- Closes the underside of a micro servo and carries its circuit board and lead.
- Datum: centre of the outer underside, z up, x towards the lead.
- Middle case meets it at z 6.1, outline 20.2 × 8.4 mm. A lip 0.4 thick and 0.6 deep hangs 0.5 inside that outline; it is left out for 1.35 to each side of each screw's centre.
- Foam pocket: 20.5 × 8.8 mm.
- Motor, 6 across, at x −6.1, ends at z 2.0.
- Board 11 × 6.1 × 0.8, from x −2.2 to 8.8, underside z 2.3, solder joints below. Its corner at +x, +y is cut off at 45°, 1.8 along each edge, to clear the screw there. Legs press on it at x 0.1, y ±2.75.
- Lead: three 0.7 wires side by side, leaving at the +x end. A 0.9 thick tongue from the middle case comes down on them to z 1.45.
- Screws 1.0, heads 1.7 × 0.8, at (−9, −3.05) and (9, 3.05).
- Dust, 45 °C. Make 200,000 a year.

Board and lead go in from above, so the cover is an open tray with draft on its walls inside and out, injection moulded. The ledges, stops and rib are still drawn upright, up to 2.55 mm tall, and so is the wall's inner face in the 0.7 mm deep rebate; all need 0.5° of draft, widening towards the floor, before the tool is cut. Between the motor's room and the nearest screw hole only 0.43 mm is left; PA6 fills it.

- The floor is 0.9 mm. Six ledges carry the board's long edges at 2.3 mm and leave the middle free for solder joints and wires. One pair stands at x 0.1, right under the pressing legs.
- Chamfered stops at the motor end keep the board off the motor.
- The lead slot is 2.2 mm wide at the floor for 2.1 mm of wire and flares upwards, so the tool's blade releases. With the tongue at 1.45 mm the wires have 0.55 mm and are gripped.
- A rebate takes the lip with 0.1 mm of play against dust.
- A rib stops 0.15 mm short of the motor and backs it if its press fit slips.
- Corner reliefs sink the screw heads by 0.3 mm.

CAD program (CadQuery, mm):

```python
"""Bottom cover. Origin: the middle of its underside."""

from math import radians, tan
import cadquery as cq

LENGTH, WIDTH, CORNER_R = 20.2, 8.4, 0.8  # at the lower seam, where the case is widest
BOTTOM_H = 6.1
MIDDLE_H = 8.4
DRAFT, BOTTOM_DRAFT = 0.5, 1
EDGE_R = 0.15
WALL, INSIDE_R = 0.9, 0.25
LIP_H, LIP_PLAY = 0.6, 0.1  # dust lip at the lower seam
SCREW_X, SCREW_Y = 9.0, 3.05
SCREWS = [(-SCREW_X, -SCREW_Y), (SCREW_X, SCREW_Y)]  # diagonal
HEAD_H = 0.8
RELIEF_D = 2.3
RELIEF_H = 0.3
CLEAR_D = 1.25
COLUMN_R = 1.15
MESHES = [(0.15, 11, 33, 0.1, 1.05, 0.035), (0.15, 11, 41, 0.1, 1.05, 0.035), (0.25, 9, 27, 0.25, 0.95, 0.035), (0.25, 11, 25, 0.25, 1.0, 0.035), (0.3, 8, 22, 0.15, 0.95, 0.025)]
CENTRES = [module * (pinion + wheel) / 2 for module, pinion, wheel, *_ in MESHES]
OUTPUT_X = 5.6
MAIN_X = OUTPUT_X - CENTRES[4]
SECOND_X = MAIN_X - CENTRES[1]
MOTOR_X = SECOND_X - CENTRES[0]
DECK_UNDER = -2.5
END_PLAY = 0.05
MOTOR_D = 6
MOTOR_L = 10
MOTOR_MOUTH_D = 6.3
SLOT_W = 2.2
SLOT_FLARE = 3.5
BOARD_X0 = -2.2
BOARD_T = 0.8
BOARD_PLAY = 0.2
BOARD_Z = 2.3  # the lead passes under the solder joints
LEG_X = 0.1
LEDGE_W, LEDGE_Y, RIB_T = 0.9, 2.6, 0.7
LEDGES_X = (BOARD_X0 - BOARD_PLAY + LEDGE_W / 2, LEG_X, 6.0)  # the first is joined to the board's end stop
STOP_T, STOP_LEAD_IN = 0.7, 0.35
BASE = HEAD_H - RELIEF_H
SEAM = BASE + BOTTOM_H + MIDDLE_H
MOTOR_REAR = SEAM + DECK_UNDER - MOTOR_L
ON_BASE = (True, True, False)
DOWN = (0, 0, -1)


def level(z, x=0, y=0):
    return cq.Workplane("XY", origin=(x, y, z))


def downward(z):
    """A workplane that faces down, so that its y runs the other way."""
    return cq.Workplane(cq.Plane(origin=(0, 0, z), xDir=(1, 0, 0), normal=DOWN))


def lean(height, angle=DRAFT):
    return height * tan(radians(angle))


def case_outline(inset=0.0):
    return (
        cq.Sketch()
        .rect(LENGTH - 2 * inset, WIDTH - 2 * inset)
        .vertices()
        .fillet(max(CORNER_R - inset, INSIDE_R + 0.15))
        .reset()
    )


def cone(bottom_r, top_r, height, x, y, z):
    return cq.Workplane(obj=cq.Solid.makeCone(bottom_r, top_r, height, cq.Vector(x, y, z)))


depth = BOTTOM_H - WALL
cover = (
    downward(BOTTOM_H)
    .placeSketch(case_outline())
    .extrude(BOTTOM_H, taper=BOTTOM_DRAFT)
    .faces("<Z")
    .edges()
    .fillet(EDGE_R)
)

# Room for the board and the rebate for the dust lip, less a column at each screw
room = (
    downward(BOTTOM_H)
    .placeSketch(case_outline(WALL))
    .extrude(depth, taper=DRAFT)
    .faces("<Z")
    .edges()
    .fillet(INSIDE_R)
)
rebate = (
    case_outline((WALL - LIP_PLAY) / 2)
    .push(SCREWS)
    .rect(2 * COLUMN_R + 0.2, 2 * COLUMN_R + 0.2, mode="s")
    .reset()
)
room = room.union(level(BOTTOM_H).placeSketch(rebate).extrude(-LIP_H - 2 * END_PLAY))
for x, y in SCREWS:
    room = room.cut(cone(COLUMN_R, COLUMN_R - lean(depth), depth, x, y, WALL))
cover = cover.cut(room)

# Room round the motor's can
cover = cover.cut(cone(MOTOR_MOUTH_D / 2 - lean(depth), MOTOR_MOUTH_D / 2, depth, MOTOR_X, 0, WALL))

# Ledges under the board's long edges
ledges = (
    level(WALL)
    .pushPoints([(x, side * (LEDGE_Y + WALL / 2)) for x in LEDGES_X for side in (-1, 1)])
    .box(LEDGE_W, WALL, BOARD_Z - WALL, centered=ON_BASE)
)
cover = cover.union(ledges)

# Stops for the board's end, with a lead-in
stop = (
    level(WALL, BOARD_X0 - BOARD_PLAY - STOP_T)
    .box(STOP_T, WALL, BOARD_Z + BOARD_T + STOP_LEAD_IN - WALL, centered=(False, True, False))
    .edges(">X and >Z")
    .chamfer(STOP_LEAD_IN)
)
for side in (-1, 1):
    cover = cover.union(stop.translate((0, side * (LEDGE_Y + WALL / 2), 0)))

# Rib that backs the motor's rim
rib = level(WALL, -(LENGTH - WALL) / 2).box(
    MOTOR_X - MOTOR_D / 3 + (LENGTH - WALL) / 2,
    RIB_T,
    MOTOR_REAR - BASE - 3 * END_PLAY - WALL,
    centered=(False, True, False),
)
cover = cover.union(rib)

# Slot for the lead
foot, mouth = SLOT_W / 2, SLOT_W / 2 + lean(depth, SLOT_FLARE)
slot = (
    cq.Workplane("YZ", origin=(LENGTH / 2, 0, 0))
    .polyline([(-foot, WALL), (foot, WALL), (mouth, BOTTOM_H), (-mouth, BOTTOM_H)])
    .close()
    .extrude(-2 * WALL)
)
cover = cover.cut(slot)

# Corner reliefs for the screw heads, and the screw holes
for x, y in SCREWS:
    out = RELIEF_D / 2 if x > 0 else -RELIEF_D / 2
    cover = (
        cover.cut(cone(RELIEF_D / 2 + RELIEF_H, RELIEF_D / 2, RELIEF_H, x, y, 0))
        .cut(level(0, x + out, y + out).box(RELIEF_D, RELIEF_D, RELIEF_H, centered=ON_BASE))
        .cut(cone(CLEAR_D / 2 - lean(BOTTOM_H), CLEAR_D / 2, BOTTOM_H, x, y, 0))
    )

result = cover
```
